We need a tyre for the driven wheels of an indoor serving robot, two per machine and 4,000 a year.

It is bonded to an aluminium drum. From the wheel's middle plane the drum reaches 18 mm inward and 23 mm outward. It is 128 mm across at its inner end and narrows outward by 1 degree a side. A motor cover, 130 mm across, continues from the inner end for another 3.5 mm and must come off for repair without touching the tyre.

The wheel must measure 170 mm: the robot stands on its castors and the driven wheels are sprung, so this sets the spring's load and the travel left each way. The opening in the chassis reaches at least 28 mm to each side of the middle plane. The tyre carries 121 N normally and 360 N at worst, passes on 12 N m at peak, runs at up to 1.2 m/s on tiles that are often wet, and climbs door strips of 8 mm. It should need no care.

A tyre that needs no care can't hold air, and at 121 N it doesn't have to. I mould it solid in natural rubber, about 21 mm thick over the drum. Natural rubber grips hard floors well; the grip on wet tiles must still be measured.

The bore follows the drum's cone with 0.05 mm of room for adhesive. The bond is hardly loaded: 12 N m at a radius of 64 mm is 188 N, over some 15,000 mm² of surface. The same cone lets the mould's core draw out.

It is 48 mm wide, which leaves at least 4 mm to the opening on each side. Shoulders of 8 mm radius leave 32 mm of flat tread and soften the edge when the robot turns on the spot. At the inner end the bore steps out to 131 mm and widens to 133 mm, so the 130 mm cover comes off freely.

The part in CadQuery (millimetres):

```python
"""Tyre."""

from math import radians, tan
import cadquery as cq

TYRE_D = 170
TYRE_W = 48
TYRE_SHOULDER = 8
CUP_D = 128
CUP_MOUTH = -18
CUP_FACE = 23
CUP_DRAFT = 1


def cup_radius(z):
    return CUP_D / 2 - (z - CUP_MOUTH) * tan(radians(CUP_DRAFT))


half, r = TYRE_W / 2, TYRE_D / 2
seat = [(cup_radius(CUP_MOUTH) + 0.05, CUP_MOUTH + 0.2), (cup_radius(CUP_FACE - 2) + 0.05, CUP_FACE - 2)]  # bonded to the cup
tyre = (
    cq.Workplane("XZ")
    .polyline([
        *seat,
        (CUP_D / 2 + 1.5, half),
        (r, half),
        (r, -half),
        (CUP_D / 2 + 2.5, -half),
        (CUP_D / 2 + 1.5, CUP_MOUTH + 0.2),
    ])
    .close()
    .revolve(360, (0, 0), (0, 1))
)
tyre = tyre.edges(cq.selectors.RadiusNthSelector(-1)).fillet(TYRE_SHOULDER)
tyre = tyre.edges(">Z or <Z").filter(lambda e: e.radius() < CUP_D / 2 + 3).fillet(1)

result = tyre
```
